Design the plate that closes the cable room in the side of a welding robot's turret and carries the outlet for the welding current.

Datum: lower rear corner of the room's flat rim; x forward, y up, in mm.

- The rim's corners, with their radii: (0, 0) R22, (224, 0) R22, (224, 36) R20, (189, 104) R20, (0, 104) R6. The rim is 11 wide; inside it the room is open.
- M5 threaded holes: (7, 97), (154, 98), (39, 6), (117, 6), (197, 6).
- A rubber gasket lies on the rim.
- The outlet is insulated. It has an M24 thread, a hexagon 36 across flats outside and a nut 30 across flats inside. Its lead arrives at the upper rear.
- A spare cable hole of 20 mm, closed by a plug with a 26 mm flange.
- Spatter and dust outside; IP54.
- 600 a year.

The plate follows the rim's outline, so it covers the gasket without a ledge for spatter. It is laser cut from 2 mm S235 sheet; a flat blank with holes needs no tool at 600 a year.

The outlet's 24.4 mm hole sits at (36, 74), close to where the lead arrives. The nut's corners reach 17.3 mm from its centre, and the rim's inner edge is 19 mm above, so the nut turns freely inside the room. The spare hole is at (77, 72), which leaves 7 mm between the outlet's hexagon and the plug's flange.

Five 5.5 mm holes take the screws. The longest span between them is 147 mm, along the top; whether 2 mm of steel presses the gasket evenly there must be tested.

Tumbling takes off the cut edge, and black powder coating keeps off rust.

CAD program (FreeCAD, mm):

```python
"""Turret side plate. The brief's datum is at (-121, 226); the face at z = 0 lies on the gasket."""

import FreeCAD as App
import Part
from FreeCAD import Vector

CLEARANCE = {3: 3.4, 4: 4.5, 5: 5.5, 6: 6.6, 8: 9, 10: 11, 12: 13.5, 14: 15.5}  # ISO 273, medium
# corners (x, y, radius), listed anticlockwise
SIDE_PLATE = [(-121, 226, 22), (103, 226, 22), (103, 262, 20), (68, 330, 20), (-121, 330, 6)]
LID = 2
SIDE_SCREWS = [(-114, 323), (33, 324), (-82, 232), (-4, 232), (76, 232)]
WELD_OUTLET = (-85, 300)
BLIND_PLUG = (-44, 298)

given = [Vector(x, y, 0) for x, y, _ in SIDE_PLATE]
face = Part.Face(Part.makePolygon(given + given[:1]))
thickness = LID
holes = [(SIDE_SCREWS, CLEARANCE[5]), ([WELD_OUTLET], 24.4), ([BLIND_PLUG], 20)]

flat = face.extrude(Vector(0, 0, thickness))
for x, y, radius in SIDE_PLATE:
    middle = Vector(x, y, thickness / 2)
    corner = [e for e in flat.Edges if (e.CenterOfMass - middle).Length < 0.01]
    flat = flat.makeFillet(radius, corner)

for points, d in holes:
    for x, y in points:
        flat = flat.cut(Part.makeCylinder(d / 2, thickness + 2, Vector(x, y, -1)))

result = flat
Part.show(result)
```
